This is the length of a transfer cart's side wall that has a service hatch, a power cabinet and a lifting point behind it.

The wall fills a bay 2,575 mm long, from the ledge up to the deck 593 mm above it. Measure from the middle of the lower edge, positive toward the cart's middle. These must be served:
- a screwed hatch, 570 × 380 mm with 6 mm corners, centred at (7.5, 220);
- a hinged door, 784 × 384 mm with 6 mm corners, centred at (857.5, 217). Its hinge line is at x = 464. Two hinges sit 130 mm above and below its centre, each with two M6 screws 20 mm outside the line and 36 mm apart;
- an M24 lifting stud at (-942.5, 378), which screws into a block behind.

Hatch and door are 5 mm thick and lie flush. The lifting pull goes into the block. 30 a year, indoors.

Flush covers set the thickness: a 5 mm sheet matches the 5 mm hatch and door. The wall is one laser-cut blank of S235, 2,575 × 593 mm. One sheet keeps both openings and the stud hole in register without any welding between them.

The hatch opening is 574 × 384 mm, which leaves a 2 mm gap all round. The door's is 790 × 390 mm, with 3 mm. The corner radii grow by the same amounts, to 8 and 9 mm, so the gaps stay even round the corners.

Between the two openings 168 mm of sheet remains, and it takes the hinges. Four M6 holes are tapped into it at x = 444. The narrowest strips are the 22 mm below the door, the 28 mm below the hatch and the 35 mm at the sheet's end. They are flexible until the sheet is welded to its neighbours, so it needs care in handling.

The M24 stud passes through a 25 mm hole and leaves its load to the block.

CAD program (OpenSCAD, mm):

```openscad
// Cabinet skirt.

$fn = 96;

LENGTH = 8400;
DECK_Z = 860;
DECK_T = 12;
DECK_PLATES = 6;  // butt welded and ground flush; six plates to suit the laser
DECK_PITCH = LENGTH / DECK_PLATES;
UNDER_DECK = DECK_Z - DECK_T;
OVERHANG = 35;
CLEARANCE = 230;
LEDGE_H = 25;
SKIRT_Z = CLEARANCE + LEDGE_H;
SKIRT_H = UNDER_DECK - SKIRT_Z;
SKIRT_T = 5;
CHAMFER = 90;
RETURN = 100;
CORNER_REACH = OVERHANG + CHAMFER + RETURN;
SEAM_Y = DECK_PITCH;  // butt welds of skirts and webs
OUTER_SKIRT_L = LENGTH / 2 - CORNER_REACH - SEAM_Y;
OUTER_SKIRT_Y = SEAM_Y + OUTER_SKIRT_L / 2;
STATION_Y = 2680;
HATCH_W = 570;
HATCH_H = 380;
HATCH_Z = 475;
HATCH_GAP = 2;
HATCH_R = 6;
DOOR_GAP = 3;
HINGE_PITCH = 260;
HINGE_SCREWS = [40, 36];
CABINET_Y = 1830;
CABINET_Z = 472;
CABINET_DOOR_W = 784;
CABINET_DOOR_H = 384;
LIFT_YS = [1240, 3630];
LIFT_Z = 633;
LIFT_HOLE = 25;

// The holes on one side of a door's hinge line.
function hinge_screws(line, hand, height = 0) = [
    for (s = [-1, 1], k = [-1, 1])
        [line + hand * HINGE_SCREWS[0] / 2,
         height + s * HINGE_PITCH / 2 + k * HINGE_SCREWS[1] / 2]
];

CABINET_LINE = -CABINET_Y - (CABINET_DOOR_W + DOOR_GAP) / 2;
CABINET_SKIRT_HOLES = hinge_screws(OUTER_SKIRT_Y + CABINET_LINE, -1, CABINET_Z - SKIRT_Z);

module rounded_rectangle(w, h, r) {
    offset(r = r)
        square([w - 2 * r, h - 2 * r], center = true);
}

// A skirt's outline, standing on the X axis, with the holes of its lifting points.
module skirt_sheet(length, lifts = []) {
    difference() {
        translate([-length / 2, 0])
            square([length, SKIRT_H]);
        for (x = lifts)
            translate([x, LIFT_Z - SKIRT_Z])
                circle(d = LIFT_HOLE);
    }
}

module hatch_skirt() {
    difference() {
        skirt_sheet(OUTER_SKIRT_L, [OUTER_SKIRT_Y - LIFT_YS[1]]);
        translate([OUTER_SKIRT_Y - STATION_Y, HATCH_Z - SKIRT_Z])
            rounded_rectangle(HATCH_W + 2 * HATCH_GAP, HATCH_H + 2 * HATCH_GAP, HATCH_R + HATCH_GAP);
    }
}

linear_extrude(SKIRT_T)
    difference() {
        hatch_skirt();
        translate([OUTER_SKIRT_Y - CABINET_Y, CABINET_Z - SKIRT_Z])
            rounded_rectangle(CABINET_DOOR_W + 2 * DOOR_GAP, CABINET_DOOR_H + 2 * DOOR_GAP, HATCH_R + DOOR_GAP);
        for (p = CABINET_SKIRT_HOLES)
            translate(p)
                circle(d = 6);
    }
```
